- This part carries one side of a lift cylinder's lower pin, at the back of an orchard tractor. A second plate beyond the cylinder's eye carries the other side.
- Datum: the rear face of the chassis's 15 mm steel rear plate. The pin's axis is level and lies 80 mm behind it.
- Pin: 30 mm in diameter, with a flange of 60 x 6 mm that lies against this part. An M6 x 16 screw through the flange, 23 mm from the axis towards the rear plate, keeps the pin from turning.
- Load: the cylinder pushes with 65.5 kN, half of it on this part, downward and up to 16° forward.
- A turning hub, 60 mm in diameter, has its axis 140 mm straight below the pin. Keep 20 mm clear of it.
- A removable cover, 4 mm thick, lies on the rear plate, 4 mm beside this part on the side of the pin's flange. It reaches from 21 mm below the pin's axis to above this part. Welds must leave it room.
- 20 a year, exposed to mud.

The push of 32.7 kN lies in the plane of a plate that stands square to the rear plate, so a flat lug welded on edge does the job. I cut it from 15 mm S355. The pin then bears with 32,700 / (30 x 15) = 73 MPa.

The weld's root is 140 mm high: 32,700 x 80 / (15 x 140² / 6) = 53 MPa. From there the lower edge slopes up to the rear. A level edge would touch the hub; this one passes 41 mm from it.

On a square root, a usual fillet with 7 mm legs would run 3 mm into the cover's place. So the root edge has a bevel of 6 mm x 45° on both sides, and the welds are filled flush, which leaves the 4 mm beside the cover free. Even if the 3 mm between the bevels stays unfused, the weld bears only 53 x 15 / 12 = 66 MPa.

The hole is reamed to 30 mm. There are 15 mm of metal behind and above it, and about 27 below, where the push goes. The M6 thread for the pin's screw is in the lug, which gives it 10 mm of hold. Bore and thread are masked before painting.

CAD program (OpenSCAD, mm):

```openscad
// Ram lug. Y runs forwards, and z up from the ground: the rear plate's rear face is at y = -180, the pin's axis at y = -260, z = 590.

$fn = 96;

REAR_Y = -180;
LUG_T = 15;
ROOT_BEVEL = 6;  // on both sides, for welds that are filled flush: a fillet would run into the cover's place
PIN_D = 30;
KEEPER_R = 23;
KEEPER_D = 6;
RAM_FOOT = [-260, 590];
ROOT_Z = 480;
EDGE = 30;  // from the pin's axis to the lug's edges
CORNER_R = 28;
eps = 0.01;

y = RAM_FOOT[0];
z = RAM_FOOT[1];

function arc(centre, r, from, to, steps = 32) =
    [for (i = [0 : steps])
        let (a = from + (to - from) * i / steps)
        centre + r * [cos(a), sin(a)]];

// The lug's side view, as (y, z)
module profile() {
    slope = atan2(z - EDGE - ROOT_Z, REAR_Y - (y - EDGE));
    turn = 90 - slope;  // between the sloping underside and the upright rear edge
    corner_y = y - EDGE + CORNER_R;

    difference() {
        polygon(concat(
            [[REAR_Y, ROOT_Z]],
            arc([corner_y, z - EDGE + CORNER_R * tan(turn / 2)], CORNER_R, 180 + turn, 180),
            arc([corner_y, z + EDGE - CORNER_R], CORNER_R, 180, 90),
            [[REAR_Y, z + EDGE]]
        ));
        translate([y, z]) circle(d = PIN_D);
        translate([y + KEEPER_R, z]) circle(d = KEEPER_D);
    }
}

module root_bevel() {
    translate([0, 0, ROOT_Z - 1])
        linear_extrude(z + EDGE - ROOT_Z + 2)
            polygon([
                [LUG_T / 2 - ROOT_BEVEL - eps, REAR_Y + eps],
                [LUG_T / 2 + eps, REAR_Y - ROOT_BEVEL - eps],
                [LUG_T / 2 + eps, REAR_Y + eps]
            ]);
}

difference() {
    rotate([90, 0, 90])
        linear_extrude(LUG_T, center = true)
            profile();
    for (side = [0, 1])
        mirror([side, 0, 0]) root_bevel();
}
```
